- Carries a robot's arm up and down a column. Datum: lead screw's axis, arm's middle height at z 0, column toward +y.
- Column: face at y 20, slots at x ±10. Their mouths narrow from 9 to 6.2 mm at 45 degrees, 1.4 deep. Sliding strips behind the slot lips are held by M3 screws at z 12.5 and -22.5.
- Lead nut: flange 22 x 3.5, barrel 10.2 x 15, four screws on a 16 mm circle.
- Arm: 20 mm square, rear face at y -14. Its brackets take M4 screws at x ±16.5, z 23.
- A 7 mm square stop peg stands on top, at x 12 to 19, y -1 to 6, held 8 mm deep.
- Bottom of travel: the deck is the stop, 65 mm below the arm's middle. A coupling 19 mm across on the screw reaches up to z -32.
- Top of travel: a cap at z 31.
- Load: 9.3 N, with 0.8 N m tilting in the arm's plane, 10 in a push. 15 mm/s. 100 a year.

Tilting decides the length of the guide. I put a pair of V pads at the top and another 54 mm lower, so 0.8 N m becomes 15 N a pair, and 10 N m 185 N. The deck leaves room for 27 mm more, but the pads don't need it: even the push puts only 8 MPa on their flanks. The pads are 12 mm long, with 45-degree flanks that match the slot mouths. They leave 0.5 mm between carriage and column.

A full-depth block of that length would bury the nut's seat 32.5 mm deep, and reach 6 mm down over the coupling. So the body is 48 mm high, and only a skirt, 7.5 mm thick, goes on down for 18 mm behind the screw. It passes the coupling with 2.5 mm to spare. A 10 mm wide spur below it lands on the deck.

The part is printed in PETG, top down. The pads' flanks are then walls, and the nut's seat faces up. The nut sits in a recess from below, so the load presses its seat onto the flange. Inserts take the arm's and the strips' screws.

CAD program (FreeCAD, mm):

```python
"""Lift carriage; z = 0 is the underside of its body, 20 mm below the arm's middle."""

import math
import FreeCAD as App
import Part
from FreeCAD import Vector

PILOT = {2.9: 2.3, 3.9: 3}
LEAD_IN = 0.5
GEAR_Z, GEAR_T = 80, 10
DECK_T = 7
DECK_Z = GEAR_Z + GEAR_T
DECK_TOP = DECK_Z + DECK_T
PROFILE = 20
SLOT_MOUTH = 6.2
V_DEPTH = 1.4  # the column is V-slot profile: its mouths open at 45 degrees, and are the lift's ways
COLUMN_L, COLUMN_Y, COLUMN_SUNK = 220, 30, 2
COLUMN_Z = DECK_TOP - COLUMN_SUNK
COLUMN_FACE = COLUMN_Y - PROFILE / 2
COLUMN_CORES = [(x * PROFILE / 2, COLUMN_Y) for x in (-1, 1)]
CAP_POCKET = 6
CAP_Z = COLUMN_Z + COLUMN_L - COLUMN_SUNK
NUT_FLANGE = 22
NUT_BARREL = 10.2
NUT_CIRCLE = 16
NUT_SEAT = 14.5
CARRIAGE_W, CARRIAGE_FRONT, CARRIAGE_H, CARRIAGE_Z = 44, -14, 48, 237
CARRIAGE_TOP = CARRIAGE_Z + CARRIAGE_H
CARRIAGE_HOLE = (-11, 13, 4, 8)  # x, y, diameter, depth
LIFT_FLAG_X = 12
LIFT_FLAG_Y = -1
LIFT_FLAG_T = 7
LIFT_FLAG_H = 9
LIFT_FLAG_SUNK = 8
LIFT_RANGE = (-95, CAP_Z + CAP_POCKET - CARRIAGE_TOP - LIFT_FLAG_H)
CARRIAGE_GAP, SKIRT_W, SKIRT_T, SKIRT_H, SPUR_W = 0.5, 32, 7.5, 18, 10
CARRIAGE_REAR = COLUMN_FACE - CARRIAGE_GAP
V_PAD_L, V_PAD_H = 12, 1.7
V_PAD_Z = (V_PAD_L / 2 - SKIRT_H, CARRIAGE_H - V_PAD_L / 2)
GIB_PITCH = 35
GIB_Z = sum(V_PAD_Z) / 2
GIB_HOLES = [(0, s * GIB_PITCH / 2) for s in (-1, 1)]
GIB_INSERTS = [(x, CARRIAGE_REAR, GIB_Z - v) for x, _ in COLUMN_CORES for _, v in GIB_HOLES]
SPUR_H = CARRIAGE_Z + LIFT_RANGE[0] - DECK_TOP  # the spur lands on the deck
ARM_Z = 257
ANGLE_X = 16.5
ANGLE_SCREW_Z = 13
UP = Vector(0, 0, 1)
DOWN = Vector(0, 0, -1)
FORE = Vector(0, -1, 0)
BACK = Vector(0, 1, 0)


def polar(r, angle):
    return (r * math.cos(math.radians(angle)), r * math.sin(math.radians(angle)))


def corners(r):
    return [polar(r, 45 + 90 * k) for k in range(4)]


def block(x0, x1, y0, y1, z0, z1):
    return Part.makeBox(x1 - x0, y1 - y0, z1 - z0, Vector(x0, y0, z0))


def disc(d, z0, z1):
    return Part.makeCylinder(d / 2, z1 - z0, Vector(0, 0, z0))


def holes(d, depth, starts, way):
    return [Part.makeCylinder(d / 2, depth, Vector(*p), way) for p in starts]


def countersink(d, start, way, down_to):
    """Cone of 90 degrees, d across at the face."""
    return Part.makeCone(d / 2, down_to / 2, (d - down_to) / 2, Vector(*start), way)


def mouth(d, start, way):
    """Lead-in of a round hole."""
    return countersink(d + 2 * LEAD_IN, start, way, d - LEAD_IN)


def insert_holes(m, depth, starts, way):
    return holes(m + 1, depth, starts, way)


def level(spots, z):
    return [(x, y, z) for x, y in spots]


def pad_outline(x, y, z, w, h):
    return Part.makePolygon([
        Vector(x - w / 2, y, z - h / 2),
        Vector(x + w / 2, y, z - h / 2),
        Vector(x + w / 2, y, z + h / 2),
        Vector(x - w / 2, y, z + h / 2),
        Vector(x - w / 2, y, z - h / 2),
    ])


def v_pad(x, z):
    """Pad with flanks of 45 degrees, on the carriage's rear."""
    w = SLOT_MOUTH + 2 * (V_DEPTH + CARRIAGE_GAP)
    foot = pad_outline(x, CARRIAGE_REAR, z, w, V_PAD_L)
    top = pad_outline(x, CARRIAGE_REAR + V_PAD_H, z, w - 2 * V_PAD_H, V_PAD_L - 2 * V_PAD_H)
    return Part.makeLoft([foot, top], True, True)


carriage = block(-CARRIAGE_W / 2, CARRIAGE_W / 2, CARRIAGE_FRONT, CARRIAGE_REAR, 0, CARRIAGE_H)
carriage = carriage.multiFuse([
    block(-SKIRT_W / 2, SKIRT_W / 2, CARRIAGE_REAR - SKIRT_T, CARRIAGE_REAR, -SKIRT_H, 0),
    block(-SPUR_W / 2, SPUR_W / 2, CARRIAGE_REAR - SKIRT_T, CARRIAGE_REAR, -SPUR_H, -SKIRT_H),
]).removeSplitter()
carriage = carriage.multiFuse([v_pad(x, z) for x, _ in COLUMN_CORES for z in V_PAD_Z]).removeSplitter()

cuts = insert_holes(3, SKIRT_T, GIB_INSERTS, FORE)
cuts += holes(*CARRIAGE_HOLE[2:], [(*CARRIAGE_HOLE[:2], CARRIAGE_H)], DOWN)
cuts.append(disc(NUT_FLANGE + 0.8, 0, NUT_SEAT))
cuts.append(disc(NUT_BARREL + 0.3, 0, CARRIAGE_H))
cuts.append(mouth(NUT_BARREL + 0.3, (0, 0, NUT_SEAT), UP))
cuts += holes(PILOT[2.9], 11, level(corners(NUT_CIRCLE / 2), NUT_SEAT), UP)
cuts += insert_holes(4, 8, [(s * ANGLE_X, CARRIAGE_FRONT, ARM_Z + PROFILE / 2 + ANGLE_SCREW_Z - CARRIAGE_Z) for s in (-1, 1)], BACK)
cuts.append(block(LIFT_FLAG_X - 0.1, LIFT_FLAG_X + LIFT_FLAG_T + 0.1, LIFT_FLAG_Y - 0.1, LIFT_FLAG_Y + LIFT_FLAG_T + 0.1, CARRIAGE_H - LIFT_FLAG_SUNK, CARRIAGE_H))
for tool in cuts:
    carriage = carriage.cut(tool)

result = carriage.removeSplitter()
Part.show(result)
```
